Four 5 mm cables run through the hollow input shaft of a robot's roll drive, which spins at up to 2,830 rpm, and this part keeps them off it. It is fixed to the forearm's hub, on a web 8.5 mm thick with a 28 mm hole and two M3 threads on a 37 mm circle, inside a 70 mm recess; from the web's front face the shaft, with a 29 mm bore, extends back to 80 mm. A motor plug of 18 × 14 × 12 mm must pass beside three of the cables at assembly, the cables may push sideways on the rear end with 20 N, and 300 are made a year for use at 5 to 40 °C.

Everything is decided in the 29 mm bore. The plug passes endwise, with a section of 14 × 12 mm, and in a 25 mm bore that leaves a segment nearly 11 mm high for the other three cables. An outside of 27.9 mm then leaves a wall of 1.45 mm and a gap of 0.55 mm to the spinning shaft.

I turn it from acetal rod. If it ever touches the shaft it slides, and it is smooth for cables that twist inside it. It is also stiff enough: 20 N at the end of 84 mm bends it by 20 × 84³ / (3 × 2,800 × 10,570) = 0.13 mm, a quarter of the gap. That is for a short push at room temperature. Under one that lasts, at 40 °C, acetal's creep modulus is only about 1,000 MPa, and the end bends by 20 × 84³ / (3 × 1,000 × 10,570) = 0.37 mm. That is two thirds of the gap, so it still clears the shaft.

The tube runs 84 mm back from its flange and so ends 4 mm beyond the shaft, which keeps the cables off the shaft's edge. The flange is 46 mm across and 3 mm thick, with two holes for the M3 screws.

Both mouths of the bore are rounded to a radius of 1 mm. With only a 0.3 mm chamfer, its edges would chafe the cables that twist there, at the rear under up to 20 N. The radius takes 1 mm of the 1.45 mm wall, which leaves room for the 0.3 mm chamfer on the outside of the rear end.

CAD program (FreeCAD, mm):

```python
"""Cable tube of the roll drive, J4. It lies along y with its flange in front, toward -y; the web's front face is at y = -174."""

import math
import FreeCAD as App
import Part
from FreeCAD import Vector


def polar(r, angle, centre=(0, 0)):
    return centre[0] + r * math.cos(math.radians(angle)), centre[1] + r * math.sin(math.radians(angle))


def ring(pcd, count, first=0, centre=(0, 0)):
    return [polar(pcd / 2, first + 360 * k / count, centre) for k in range(count)]


FIT = 0.05
LEAD = 0.3
OVER = 1
CLEARANCE = {3: 3.4, 4: 4.5, 5: 5.5, 6: 6.6, 8: 9, 10: 11, 16: 18.5}
WAVE_OUT = -165
WAVE_END = -94
J4_TUBE_FLANGE = (46, 3)
J4_TUBE_PCD = 37
J4_TUBE = (25, 28)  # a motor plug passes beside the three other cables
J4_TUBE_MOUTH = 1  # radius of the bore's two mouths, on which the cables twist

HUB_WEB = WAVE_OUT - 9
J4_TUBE_FRONT = HUB_WEB - J4_TUBE_FLANGE[1]
J4_TUBE_END = WAVE_END + 4

flange_r = J4_TUBE_FLANGE[0] / 2
tube_r = J4_TUBE[1] / 2 - FIT
bore_r = J4_TUBE[0] / 2
mouth_r = bore_r + J4_TUBE_MOUTH
mid = J4_TUBE_MOUTH * math.sqrt(0.5)

# Half section in the XY plane: x is the radius, y the place along the axis
outside = Part.makePolygon([
    Vector(mouth_r, J4_TUBE_FRONT, 0),
    Vector(flange_r - LEAD, J4_TUBE_FRONT, 0),
    Vector(flange_r, J4_TUBE_FRONT + LEAD, 0),
    Vector(flange_r, HUB_WEB - LEAD, 0),
    Vector(flange_r - LEAD, HUB_WEB, 0),
    Vector(tube_r, HUB_WEB, 0),
    Vector(tube_r, J4_TUBE_END - LEAD, 0),
    Vector(tube_r - LEAD, J4_TUBE_END, 0),
    Vector(mouth_r, J4_TUBE_END, 0),
])
back_mouth = Part.Arc(
    Vector(mouth_r, J4_TUBE_END, 0),
    Vector(mouth_r - mid, J4_TUBE_END - J4_TUBE_MOUTH + mid, 0),
    Vector(bore_r, J4_TUBE_END - J4_TUBE_MOUTH, 0),
).toShape()
bore = Part.LineSegment(
    Vector(bore_r, J4_TUBE_END - J4_TUBE_MOUTH, 0),
    Vector(bore_r, J4_TUBE_FRONT + J4_TUBE_MOUTH, 0),
).toShape()
front_mouth = Part.Arc(
    Vector(bore_r, J4_TUBE_FRONT + J4_TUBE_MOUTH, 0),
    Vector(mouth_r - mid, J4_TUBE_FRONT + J4_TUBE_MOUTH - mid, 0),
    Vector(mouth_r, J4_TUBE_FRONT, 0),
).toShape()
profile = Part.Face(Part.Wire(outside.Edges + [back_mouth, bore, front_mouth]))
tube = profile.revolve(Vector(0, 0, 0), Vector(0, 1, 0), 360)

J4_TUBE_HOLES = [
    Part.makeCylinder(CLEARANCE[3] / 2, J4_TUBE_FLANGE[1] + 2 * OVER, Vector(x, J4_TUBE_FRONT - OVER, z), Vector(0, 1, 0))
    for x, z in ring(J4_TUBE_PCD, 2)
]
for hole in J4_TUBE_HOLES:
    tube = tube.cut(hole)

result = tube
Part.show(result)
```
